- Purpose: a fixed thread and pivot for the hand knobs that clamp a patient's foot support.
- It sits in a reamed 12.2 mm hole in aluminium sheet, 4 mm thick at two places and 2.5 mm at the third. It must not turn there under about 3 N m from the knob.
- Past the sheet come a 1 mm friction washer and a plate that swings on this part through a 12.4 mm hole. Measured from the sheet's near face, that plate ends at 8 mm at the first two places and 7.5 mm at the third.
- Then comes a spacer with a 12.5 mm bore, 14 mm long at the first two places and 4.5 mm at the third. The knob bears on it.
- Studs: M8, 25 mm long at the first two places and 16 mm at the third.
- One design for all three places: 1,200 a year.

Thread, pivot and anchor share one axis, so the part is turned from bar in one piece. Stainless 304 keeps the pivot bright under disinfectant without a coating.

The 18 mm head, 6 mm thick, bears on the sheet and takes the knob's pull. Next to it a knurled collar of 12.3 mm bites into the 12.2 mm hole and stops the nut from turning. It is 2.5 mm high, so it ends flush in the thinnest sheet, and it has a 0.8 mm lead-in.

The 12 mm spigot reaches 11 mm from the head. That carries the swinging plate everywhere. It also stays 1 mm inside the shortest stack, 7.5 + 4.5 = 12 mm, so the knob always squeezes the spacer and never the nut's end.

The M8 thread runs through all 17 mm. The studs engage 14 and 15 mm, and their tips stay inside the head.

CAD program (build123d, mm):

```python
"""Clamp nut."""

from build123d import *

LOW = (Align.CENTER, Align.CENTER, Align.MIN)
HIGH = (Align.CENTER, Align.CENTER, Align.MAX)
KNOB_THREAD = 8
CLAMP_SEAT = 12.2  # reamed for the nut's knurled collar
CLAMP_COLLAR = (CLAMP_SEAT + 0.1, 2.5, 0.8)  # diameter, length, lead-in
CLAMP_NUT = (18, 6)
CLAMP_SPIGOT = (12, 11)


def turned(*profile):
    """A solid about z from (diameter, z) corners."""
    with BuildPart() as part:
        with BuildSketch(Plane.XZ):
            Polygon(*[(d / 2, z) for d, z in profile], align=None)
        revolve(axis=Axis.Z)
    return part.part


collar, high, lead = CLAMP_COLLAR
with BuildPart() as nut:
    Cylinder(CLAMP_NUT[0] / 2, CLAMP_NUT[1], align=HIGH)
    add(turned((0, 0), (collar, 0), (collar, high - lead), (CLAMP_SPIGOT[0], high), (0, high)))  # knurled
    Cylinder(CLAMP_SPIGOT[0] / 2, CLAMP_SPIGOT[1], align=LOW)
    chamfer(nut.edges().group_by(Axis.Z)[-1], 0.4)
    Hole(KNOB_THREAD / 2)

result = nut.part
```
